In a hand-pushed sheet slitter, this part holds two cutting discs and lets the sheet pass between them. It travels to the left. Sizes in mm: y back from the brake's clamping nose, z up from sheet level, x right from the discs' axes.

- Discs: 84 in diameter, rims 11 thick, on 9.99 axles along y. The upper is at z 41.5 with its spacer's seat at y −39.5, and lies in front of it. The lower is at z −41.5, seat at y −40.5, and lies behind. Sharp rims must be shielded.
- Sheet: 0.7 steel. Behind the cut it stays level; the offcut in front may bend down.
- Carriage: flat face at y −27, x −42 to 126, under a lip at z 100.
- Hand grip: lands at y −53, x 102, above z 70.
- Roller: 32 × 8, upright axis at x 72, y −32.2, mid-height z −54.5.
- Push 80 N; outdoors; 400 a year.

The sheet has to pass right through this part, yet both discs must stay in line. So the two sides of the cut leave at different heights. In the back half a slot 5 high runs level. In the front half it falls by about 20 to the right of the discs. The solid wedge between the slots joins top and bottom, about 95 long.

Each disc lies in a recess, 90 wide and 13.5 deep, cut from its own side. The rim then stays about 2 below the face, and 12.5 of plate is left to hold the axle. The two recesses overlap at the cut, so the discs can meet. On the left the outline opens like a mouth and leads the sheet in.

To shield the sharp rims, the plate reaches round each disc to a radius of 49, so to x −49 and z −90.5. That leaves 4 of wall round the recesses. If the plate ended at z −72 and x −37, the lower rim would stand 11.5 out below and nearly 5 out on the left; if it ended at the carriage's edge, x −42, the upper recess would have no wall there. The notch between the two rounds is the mouth for the sheet.

The roller sits in a pocket 22 deep, on a 6 pin pressed in from below.

The body is milled from both sides of 6061 plate: 400 a year have deep pockets and reamed holes that must agree. It is coated, with its seats masked.

CAD program (OpenSCAD, mm):

```openscad
// Blade body.

$fn = 96;
eps = 0.01;

clear_m6 = 6.6;
clear_m8 = 9;
hinge_y = 5.5;
hinge_z = -4.5;
leaf_hang = 5;
leaf_front = -26;
cut_y = -40;
body_t = 26;
body_left = -42;
body_right = 126;
body_top = 100;
body_bottom = -72;
body_front = cut_y - body_t / 2;
body_back = cut_y + body_t / 2;
body_outline = [  // x, z, corner radius; the rounds about the discs complete its left side
    [body_left, body_top, 2], [body_left, 32, 5], [-16, 0, 9],
    [-16, body_bottom, 2],
    [96, body_bottom, 4], [body_right, -26, 4], [body_right, body_top, 2]
];
slot_w = 5;  // the clamped sheet passes level behind the cut; the offcut is led down in front of it
sheet_slot = [[body_left, 1], [body_right + slot_w, 1]];
offcut_slot = [[body_left, -1], [14, -1], [body_right + slot_w, -22]];
disc_d = 84;
disc_overlap = 1;
disc_z = (disc_d - disc_overlap) / 2;
disc_recess_d = 90;
disc_wall = 4;  // round the recesses, to shield the sharp rims
inner_corner_r = 4;  // where the rounds about the discs meet the outline, for the milling cutter
disc_relief = 0.5;
recess_depth = body_t / 2 + disc_relief;
recess_end_x = 24;  // where the recesses' walls are cut off blunt
bearing_bore = 10;
body_screws = [[-34, 89], [34, 89]];
cutter_grip_x = 102;
grip_bolt_z = 82;
roller_play = 0.2;
leaf_roller_x = 72;
leaf_roller_z = -54.5;
leaf_roller_d = 32;
leaf_roller_w = 8;
leaf_roller_y = hinge_y + leaf_front / cos(leaf_hang)
    + (hinge_z - leaf_roller_z) * tan(leaf_hang) - leaf_roller_d / 2;
roller_pocket = [43, leaf_roller_w + 2 * roller_play, 22];  // length, width, depth
roller_pin_hole = 5.97;
roller_pin_drilled = 30;

function unit(v) = v / norm(v);
function xy(p) = [p[0], p[1]];

// The arc that rounds corner b, between its neighbours a and c.
function corner_arc(a, b, c, r) =
    let (
        u = unit(a - b),
        v = unit(c - b),
        half = acos(u * v) / 2,
        centre = b + unit(u + v) * r / sin(half),
        first = b + u * r / tan(half) - centre,
        start = atan2(first[1], first[0]),
        sweep = sign(cross(-u, v)) * (180 - 2 * half),
        steps = ceil($fn * abs(sweep) / 360)
    )
    [for (i = [0:steps])
        let (angle = start + sweep * i / steps)
        centre + r * [cos(angle), sin(angle)]];

// A face through corners [u, v, radius].
module outline(corners) {
    n = len(corners);
    polygon([for (i = [0:n - 1])
        each corner_arc(xy(corners[(i + n - 1) % n]), xy(corners[i]),
                        xy(corners[(i + 1) % n]), corners[i][2])]);
}

// An x-z profile, extruded from y0 back to y1.
module span_y(y0, y1) {
    translate([0, y1, 0])
        rotate([90, 0, 0])
            linear_extrude(height = y1 - y0)
                children();
}

// A slot with round ends about two points.
module slot(start, end, width) {
    hull()
        for (p = [start, end])
            translate(p) circle(d = width);
}

// A hole through the body from front to back.
module through_bore(x, z, d) {
    span_y(body_front - eps, body_back + eps)
        translate([x, z]) circle(d = d);
}

// A hole upwards from the origin that ends in the drill's point.
module blind_bore(d, depth) {
    tip = depth + d / 2 / tan(59);
    rotate_extrude()
        polygon([[0, -eps], [d / 2, -eps], [d / 2, depth], [0, tip]]);
}

// The room for one disc, and the slot that leads its side of the sheet away.
module disc_recess(z, path) {
    translate([0, z]) circle(d = disc_recess_d, $fn = 192);
    for (i = [0:len(path) - 2])
        slot(path[i], path[i + 1], slot_w);
    translate([-recess_end_x, min(z, path[0][1])])
        square([2 * recess_end_x, abs(z - path[0][1])]);
}

difference() {
    span_y(body_front, body_back)
        offset(r = -inner_corner_r) offset(delta = inner_corner_r) {
            outline(body_outline);
            for (z = [disc_z, -disc_z])
                translate([0, z]) circle(d = disc_recess_d + 2 * disc_wall, $fn = 192);
        }

    span_y(body_front - eps, body_front + recess_depth)
        disc_recess(disc_z, offcut_slot);

    span_y(body_back - recess_depth, body_back + eps)
        disc_recess(-disc_z, sheet_slot);

    // roller pocket
    span_y(body_back - roller_pocket[2], body_back + eps)
        translate([leaf_roller_x, leaf_roller_z]) {
            reach = (roller_pocket[0] - roller_pocket[1]) / 2;
            slot([-reach, 0], [reach, 0], roller_pocket[1]);
        }

    for (z = [disc_z, -disc_z])
        through_bore(0, z, bearing_bore);

    translate([leaf_roller_x, leaf_roller_y, body_bottom])
        blind_bore(roller_pin_hole, roller_pin_drilled);

    for (p = body_screws)
        through_bore(p[0], p[1], clear_m6);

    through_bore(cutter_grip_x, grip_bolt_z, clear_m8);
}
```
